Four posts guide the upper half of a stamping die over 25 mm strokes, 400 a minute; 80 posts are needed a year. Each is pressed into a 25 mm bore through a 32 mm thick steel shoe and must stand at a definite depth. Measured up from the shoe's top face, a ball cage, 25 mm bore and 71 mm long, rolls on the post and can rise until its upper end is 135 mm up. Its balls run with 0.005 mm of preload in a 31 mm bush. A coil spring of 26 mm bore and 30 mm outside diameter stands round the post under the cage, and needs a seat. At the bottom of the stroke the post must end below 138.6 mm. Worn posts are drawn out by an M8 puller.

Balls roll directly on the steel, so the post is 100Cr6, turned, hardened and ground to 25 mm. The grade of balls is then chosen to give the preload.

The post rises 138 mm. A 2 mm lead-in at the top leaves a full diameter up to 136 mm, just above the cage's highest position, and the end stays 0.6 mm under the limit.

A collar of 33 mm diameter and 5 mm height does two jobs: it stops the post at depth in the shoe, and the 30 mm spring stands on it. Below it, the seat is 25.03 mm in diameter and 31 mm long, for 0.03 mm of interference over nearly the full shoe, with a 2 mm lead-in.

Round undercuts, 0.3 mm deep, lie beside both faces of the collar for the grinding wheel to run out. Their 24.4 mm floor runs right up to the collar. Plain round grooves, centred 1 mm from the faces, would leave a rib almost 0.3 mm wide at full diameter in each corner, where the wheel cannot finish it; the lower rib could keep the collar off the shoe. A 0.2 mm radius in each corner guards against cracks in hardening; it reaches only 24.8 mm in diameter, so it clears the edge of the shoe's 25 mm bore. The top has an M8 thread, 16 mm deep, with a 60 degree countersink that also serves as a grinding centre. Grinding between centres needs a second centre, which a flat lower end would lack, so that end has a 60 degree centre hole, 8 mm across. A 4 mm drill goes 8 mm deep there, because the centre's tip reaches 6.9 mm. The undercuts and both centres are made before hardening.

The model, in CadQuery:

```python
"""Guide post."""

import math

import cadquery as cq

PRESS = 0.03
UNDERCUT_R, UNDERCUT_DEPTH = 1, 0.3  # run-out for the grinding wheel
CORNER_R = 0.2  # between undercut and collar, against cracks in hardening
CENTRE_D, CENTRE_DRILL, CENTRE_DEPTH = 8, 4, 8  # lower grinding centre; the drill makes room for the centre's tip
POST_D, POST_H, POST_COLLAR_D, POST_COLLAR_H, POST_M, POST_TAP = 25, 138, 33, 5, 8, 16
POST_SEAT_L = 31
TAP_DRILL = {4: 3.3, 5: 4.2, 8: 6.8, 12: 10.2}
RUN_OUT = 4  # the tap drill goes on past the thread

seat, top = POST_D + PRESS, POST_H

# undercuts at the ground shoulders, level from the collar and then rising in an arc: floor radius, and length of the arc to the seat and to the post
floor = POST_D / 2 - UNDERCUT_DEPTH
seat_w = math.sqrt(UNDERCUT_R**2 - (floor + UNDERCUT_R - seat / 2) ** 2)
post_w = math.sqrt(UNDERCUT_R**2 - (floor + UNDERCUT_R - POST_D / 2) ** 2)
seat_z, post_z = -UNDERCUT_R, POST_COLLAR_H + UNDERCUT_R
arc_x = floor + UNDERCUT_R * (1 - math.sqrt(0.75))  # a point on each arc, half its radius along the post
corner = CORNER_R * (1 - math.sqrt(0.5))  # middle of the corner's arc, from floor and collar

post = (
    cq.Workplane("XZ")
    .moveTo(0, -POST_SEAT_L)
    .lineTo(seat / 2 - 1, -POST_SEAT_L)
    .lineTo(seat / 2, 2 - POST_SEAT_L)
    .lineTo(seat / 2, seat_z - seat_w)
    .threePointArc((arc_x, seat_z - UNDERCUT_R / 2), (floor, seat_z))
    .lineTo(floor, -CORNER_R)
    .threePointArc((floor + corner, -corner), (floor + CORNER_R, 0))
    .lineTo(POST_COLLAR_D / 2, 0)
    .lineTo(POST_COLLAR_D / 2, POST_COLLAR_H - 1)
    .lineTo(POST_COLLAR_D / 2 - 1, POST_COLLAR_H)
    .lineTo(floor + CORNER_R, POST_COLLAR_H)
    .threePointArc((floor + corner, POST_COLLAR_H + corner), (floor, POST_COLLAR_H + CORNER_R))
    .lineTo(floor, post_z)
    .threePointArc((arc_x, post_z + UNDERCUT_R / 2), (POST_D / 2, post_z + post_w))
    .lineTo(POST_D / 2, top - 2)
    .lineTo(POST_D / 2 - 1, top)
    .lineTo(0, top)
    .close()
    .revolve(360, (0, 0), (0, 1))
)

post = post.faces(">Z").workplane().cskHole(POST_M, POST_M + 2, 60, depth=POST_TAP)
post = post.faces(">Z").workplane().hole(TAP_DRILL[POST_M], POST_TAP + RUN_OUT)
post = post.faces("<Z").workplane().cskHole(CENTRE_DRILL, CENTRE_D, 60, depth=CENTRE_DEPTH)

result = post
```
